Four wheels push a small solar rover across hard floors, and this is one of them. It turns on a 5.0 mm split peg. Measured from the face of the wheel carrier, the peg's barbs catch at 7.9 mm, and a drive gear (module 0.8, 10 teeth, shift +0.1) runs from 0.2 to 3.0 on a parallel axis 12.9 mm away. The tread is self-adhesive foam, 1.5 mm thick and 11.2 mm wide, in five pads, each with a notch 1.8 mm wide and 3 mm long in its outer edge. Over the foam the radius must be 13 mm. The next wheel's axis is 32.6 mm away. The wheel carries 6.4 N when a hand presses on the rover, and up to 16 mN m if it alone is blocked. The child pushes it on by hand. 400,000 a year.

Gear, hub and drum are one ABS moulding, so no joint has to carry the 16 mN m. The gear has 22 teeth of module 0.8 and is 3 mm wide; its tooth force is at most 16 / 8.8 = 1.8 N.

The hub is 7.5 mm long, which leaves 0.4 mm of end play between the carrier and the barbs. Its bore is 5.2 mm at the gear and narrows slightly.

The drum is 23 mm across at its outer end, so 1.5 mm foam brings the radius to 13. It tapers by 4° toward the gear and leaves the mould easily. A 25 mm flange positions the pads, and the foam still stands 0.5 mm proud of it. Ribs of 1.2 mm separate the pads, and small keys fit their notches, so a child can place them evenly. The drum is hollow, with thin inner ribs, to save mass.

The part in CadQuery (millimetres):

```python
"""Driven wheel. Z points away from the carrier; z = 0 is the gear's inner face, which runs 0 to 0.4 mm off the carrier's face."""

import math
import cadquery as cq

FINE_DRAFT = 0.6
PLAY = 0.2  # on the diameter of a running peg
END_PLAY = 0.1
LEAD = 0.3
COARSE = 0.8
PRESSURE_ANGLE = 20
THINNING = 0.08  # each tooth, for backlash
ROAD_GEAR = (COARSE, 22)
STUB_D = 5
GEAR_WIDTH = 3
WHEEL_LENGTH, WHEEL_D, WHEEL_MOUTH_D, WHEEL_FLANGE = 16.3, 25, 20.4, 1.2
WHEEL_HUB_D, WHEEL_HUB_LENGTH = 7.5, 7.5
DRUM_D, DRUM_TAPER = 23, 4
PAD_WIDTH = 11.2
PADS = 5
PAD_RIB = 1.2
PAD_NOTCH = (1.8, 3)


def sin(angle):
    return math.sin(math.radians(angle))


def cos(angle):
    return math.cos(math.radians(angle))


def tan(angle):
    return math.tan(math.radians(angle))


def polar(radius, angle):
    return (radius * cos(angle), radius * sin(angle))


PAD_START = WHEEL_LENGTH - WHEEL_FLANGE - PAD_WIDTH


def rectangle(x0, x1, y0, y1, z):
    return cq.Wire.makePolygon([cq.Vector(x0, y0, z), cq.Vector(x1, y0, z), cq.Vector(x1, y1, z), cq.Vector(x0, y1, z)],
                               close=True)


def teeth(gear, width):
    """Involute teeth, the first along X."""
    module, count = gear
    pitch = module * count / 2
    base = pitch * cos(PRESSURE_ANGLE)
    tip, root = pitch + module, pitch - 1.25 * module
    thickness = module * math.pi / 2 - THINNING

    def involute(radius):
        angle = math.acos(min(base / radius, 1))
        return math.tan(angle) - angle

    def half(radius):
        return math.degrees(thickness / 2 / pitch + involute(pitch) - involute(radius))

    middle = (base + tip) / 2
    outline = cq.Workplane("XY").moveTo(*polar(root, -half(base)))
    for k in range(count):
        turn = 360 * k / count
        if k:
            outline = outline.lineTo(*polar(root, turn - half(base)))
        outline = (
            outline.lineTo(*polar(base, turn - half(base)))
            .threePointArc(polar(middle, turn - half(middle)), polar(tip, turn - half(tip)))
            .lineTo(*polar(tip, turn + half(tip)))
            .threePointArc(polar(middle, turn + half(middle)), polar(base, turn + half(base)))
            .lineTo(*polar(root, turn + half(base)))
        )
    return outline.close().extrude(width)


def pad(x0, x1, width, start, end, draft):
    """Extrudes a rectangle from start to end, narrowing by the draft."""
    return cq.Workplane("XY", origin=((x0 + x1) / 2, 0, start)).rect(x1 - x0, width).extrude(end - start, taper=draft)


def loft(*sections):
    return cq.Workplane(obj=cq.Solid.makeLoft(list(sections), True))


def turned(profile):
    """Revolves a profile of (radius, height) about Z."""
    return cq.Workplane("XZ").polyline(profile).close().revolve(360, (0, 0, 0), (0, 1, 0))


def spun(body, angle):
    return body.rotate((0, 0, 0), (0, 0, 1), angle)


drum, rim, mouth, hub, flange = DRUM_D / 2, WHEEL_D / 2, WHEEL_MOUTH_D / 2, WHEEL_HUB_D / 2, WHEEL_LENGTH - WHEEL_FLANGE
cone = PAD_WIDTH * tan(DRUM_TAPER)

wheel = teeth(ROAD_GEAR, GEAR_WIDTH).union(
    turned([(0, GEAR_WIDTH), (drum - cone - 0.9, GEAR_WIDTH), (drum - cone, PAD_START), (drum, flange), (rim, flange),
            (rim, flange + 0.5), (rim - 0.7, WHEEL_LENGTH), (0, WHEEL_LENGTH)])
)

# ribs between the pads, and keys for their notches
foot = PAD_RIB / 2 - PAD_WIDTH * tan(FINE_DRAFT)
rib = loft(
    rectangle(drum - cone - 0.5, rim - cone - 0.05, -foot, foot, PAD_START),
    rectangle(drum - 0.5, rim - 0.05, -PAD_RIB / 2, PAD_RIB / 2, flange),
)
key = pad(drum - 0.8, rim - 0.1, PAD_NOTCH[0] - 2 * END_PLAY, flange, flange - PAD_NOTCH[1] + PLAY, 3)
for k in range(PADS):
    wheel = wheel.union(spun(rib, 360 * k / PADS)).union(spun(key, 360 * (k + 0.5) / PADS))

wheel = wheel.cut(
    turned([(0, WHEEL_HUB_LENGTH), (4.9, WHEEL_HUB_LENGTH), (7.7, 4.3), (mouth - cone - 0.6, 4.3), (mouth - cone, 5),
            (mouth, WHEEL_LENGTH), (0, WHEEL_LENGTH)])
).cut(turned([(hub - 0.1, 0), (6.6, 0), (6.5, 3.5), (5, 5.4), (hub, 5.4)]))

web = pad(hub - 0.3, 6.9, 1, 5.5, 2.6, FINE_DRAFT)
for k in range(3):
    wheel = wheel.union(spun(web, 120 * k))
    for y in (-1.5, 1.5):
        wall_rib = loft(
            rectangle(6.8, mouth - cone + 0.2, y - 0.6, y + 0.6, 4),
            rectangle(mouth - 1, mouth + 0.3, y - 0.45, y + 0.45, WHEEL_LENGTH - 0.4),
        )
        wheel = wheel.union(spun(wall_rib, 120 * k + 18))

# A hole with a lead-in at its start.
bore = (STUB_D + PLAY) / 2
wheel = wheel.cut(
    turned([(0, 0), (bore + LEAD, 0), (bore, LEAD), (bore - WHEEL_HUB_LENGTH * tan(FINE_DRAFT), WHEEL_HUB_LENGTH),
            (0, WHEEL_HUB_LENGTH)])
)

result = wheel
```
